People should see this robot coming, so its front carries a large lit panel. Please design the panel itself, 100 a year.

It fills an arched opening in a 3 mm ABS shell and must lie flush with it. From the shell's lower rim, measured up the face, the opening is 301 mm wide, open at the bottom, and has a half-round top reaching 490.5 mm. Behind the shell lies a light tray whose flange you can rest on: its inner edge is 143 mm from the centre line at the sides, and follows the arch round the top at 483 mm. LED bars sit 22 mm behind the flange's front face, along the sides and top. The light should look soft, without visible dots, and read as a stack of level bars, not a blank sheet. Hands and bags will brush it, and temperatures swing by 20 K.

The panel must scatter light and survive bags, so it is opal polycarbonate, which is much tougher than acrylic. At 3 mm it matches the shell's thickness and lies flush when it rests on the tray's flange.

The outline is 299 mm wide and 489.5 mm to the top, leaving 1 mm all round the arch. Polycarbonate and ABS differ by about 25 millionths per kelvin, which is 0.25 mm over the height at 20 K, so the gap never closes. The edge laps the flange by 6.5 mm, and thin double-sided tape holds it there; the panel is peeled off to change an LED bar. The bottom stops 0.6 mm above the rim.

Ten level grooves, 4 mm wide and 45 mm apart, divide the lit face into bars. They are 0.8 mm deep, so 2.2 mm of sheet remains. A router cuts the grooves and then the outline from flat sheet in one clamping, with no tool to pay for.

The part in CadQuery (millimetres):

```python
"""Arch panel."""

import cadquery as cq

WALL = 3
ARCH_R, ARCH_TOP, ARCH_GAP = 150, 490, 1
BANDS, BAND_PITCH, BAND_FIRST, BAND_W, BAND_DEEP = 10, 45, 63, 4, 0.8


def arch(radius, top, bottom):
    return (
        cq.Workplane("XY")
        .moveTo(-radius, bottom)
        .lineTo(radius, bottom)
        .lineTo(radius, top - radius)
        .threePointArc((0, top), (-radius, top - radius))
        .close()
    )


def arch_panel_outline():
    return arch(ARCH_R - ARCH_GAP / 2, ARCH_TOP - ARCH_GAP / 2, 0.6)


bands = (
    cq.Workplane("XY")
    .pushPoints([(0, BAND_FIRST + k * BAND_PITCH) for k in range(BANDS)])
    .box(3 * ARCH_R, BAND_W, 2 * BAND_DEEP)
)

result = arch_panel_outline().extrude(-WALL).cut(bands)
```
